Four of these carry a drone's hanging motors, 40,000 a year. Datum: the top face on the motor's axis, x outward along the arm, z up, mm. Two 688 bearings (16 x 5) with an 8 mm spacer between them lie below, the upper one's top at z -1.5. The stator, bore 21, is 10 high from z -7.5 down. A Ø68 bell turns under the base, its rim at z -5. Above, a pod is held by M3 screws at (-21, ±15.5) and (-3, ±15.5), whose steel sleeves must land at z 5; the pod's sockets round them are 7.2 across there and widen downward at 3° a side. The controller board, underside at z 4, takes M2 screws at (-24.5, 0) and (26, 0). Its hot bridge, at x 11.2, presses on an 8 x 20 pad whose underside is at z 2.2. Phase leads pass down at x 18.5 in a grommet for a 16 x 5 slot. The motor pushes up with 44 N and twists with 1.3 N m, in rain.

This piece locates the bearings, holds the stator and cools the controller, so it is aluminium. Die casting in A380 suits its thin plate and many bosses.

A 21 mm stem carries the stator outside and both bearings inside, with a 2.5 mm wall between. Bearing and stator seats are turned in one chucking, because the air gap depends on their running true to each other. Lift pushes the outer rings up against a lip 1.5 thick: 44 N over its 75 mm² of shear area is only 0.6 MPa.

The plate is 2.5 thick. Its skirt ends 0.5 above the turning bell, so little grit gets in at the rim, though the open vents can still let some through. A pedestal 2.2 high meets the thermal pad and draws the bridge's heat into the plate, while crescent vents on both sides pass air over the windings. Four bosses, 5 high, take the sleeves and locate the pod. Six holes are tapped after turning.

The model, in CadQuery:

```python
"""Motor base. The origin is on the arm tube's axis, 28 above the brief's datum: the top face is at z -28 here."""

from math import radians, tan
import cadquery as cq

SIDES = (1, -1)
WALL = 2
CAST_DRAFT = 3
SMALL_BOSS = 4.6
POD_DROP = 28
COLUMN_D = 7
POD_SCREWS = [(x, s * 15.5) for x in (-21, -3) for s in SIDES]
ESC_Z = -24
ESC_SCREWS = [(-24.5, 0), (26, 0)]
BRIDGE_X = 11.2
PHASE_X = 18.5
PEDESTAL = (8, 20, 2.2)
MOTOR_D, BASE_T, BASE_SKIRT, BASE_BOSS, VENT_Y, VENT_R, SPOKE_PITCH = 68, 2.5, 4.5, 5, 21.5, 30.5, 14
BEARING_D = 16
BEARING_W = 5
BEARING_TOP = -29.5
SPACER_L = 8
LIP_D = 14
STEM_D = 21
STATOR_TOP = -35.5
STEM_END, BEARING_SEAT, LEAD_SLOT = BEARING_TOP - 2 * BEARING_W - SPACER_L, BEARING_D - 0.01, (16, 5)  # bearing seat M7


def lean(height, draft=CAST_DRAFT):
    return abs(height) * tan(radians(draft))


def level(z):
    return cq.Workplane("XY", origin=(0, 0, z))


def boss(points, z, d, length):
    """Round bosses that are d across at their tips, at each of a list."""
    return level(z).pushPoints(points).circle(d / 2 + lean(length)).extrude(length, taper=CAST_DRAFT)


def turned(profile):
    """A revolved feature from (diameter, place along the axis)."""
    points = [(d / 2, along) for d, along in profile]
    return cq.Workplane("XZ").polyline(points).close().revolve(360, (0, 0), (0, 1))


def motor_base_casting():
    top, under, skirt = -POD_DROP, -POD_DROP - BASE_T, -POD_DROP - BASE_SKIRT
    base = turned([(LIP_D, top), (MOTOR_D - 1.4, top), (MOTOR_D - 0.3, top - 0.6), (MOTOR_D, skirt), (MOTOR_D - 4, skirt), (MOTOR_D - 5, under), (STEM_D + 5, under),
                   (STEM_D + 3, STATOR_TOP), (STEM_D, STATOR_TOP), (STEM_D, STEM_END), (LIP_D + 1.2, STEM_END)])
    vents = (
        cq.Sketch()
        .circle(VENT_R)
        .rect(MOTOR_D, 2 * VENT_Y, mode="s")
        .push([(-SPOKE_PITCH / 2, 0), (SPOKE_PITCH / 2, 0)])
        .rect(WALL, MOTOR_D, mode="s")
        .reset()
        .vertices()
        .fillet(1.2)
        .reset()
    )
    pedestal = cq.Sketch().rect(*PEDESTAL[:2]).vertices().fillet(1).reset()
    return (
        base
        .cut(level(top).placeSketch(vents).extrude(-BASE_T, taper=-CAST_DRAFT))
        .cut(level(top).pushPoints([(PHASE_X, 0)]).slot2D(*LEAD_SLOT, 90).extrude(-BASE_T, taper=-CAST_DRAFT))
        .union(boss(POD_SCREWS, top, COLUMN_D, BASE_BOSS))
        .union(cq.Workplane("XY", origin=(BRIDGE_X, 0, top)).placeSketch(pedestal).extrude(PEDESTAL[2], taper=CAST_DRAFT))
        .union(boss(ESC_SCREWS, top, SMALL_BOSS, ESC_Z - top))
    )


base = (
    motor_base_casting()
    .cut(level(STEM_END).circle(BEARING_SEAT / 2).extrude(BEARING_TOP - STEM_END))
    .faces("<Z")
    .edges()
    .chamfer(0.3)
)
for places, d in ((POD_SCREWS, 3), (ESC_SCREWS, 2)):
    base = base.cut(level(BASE_BOSS - POD_DROP).pushPoints(places).circle(d / 2).extrude(-BASE_BOSS - BASE_T))

result = base
```
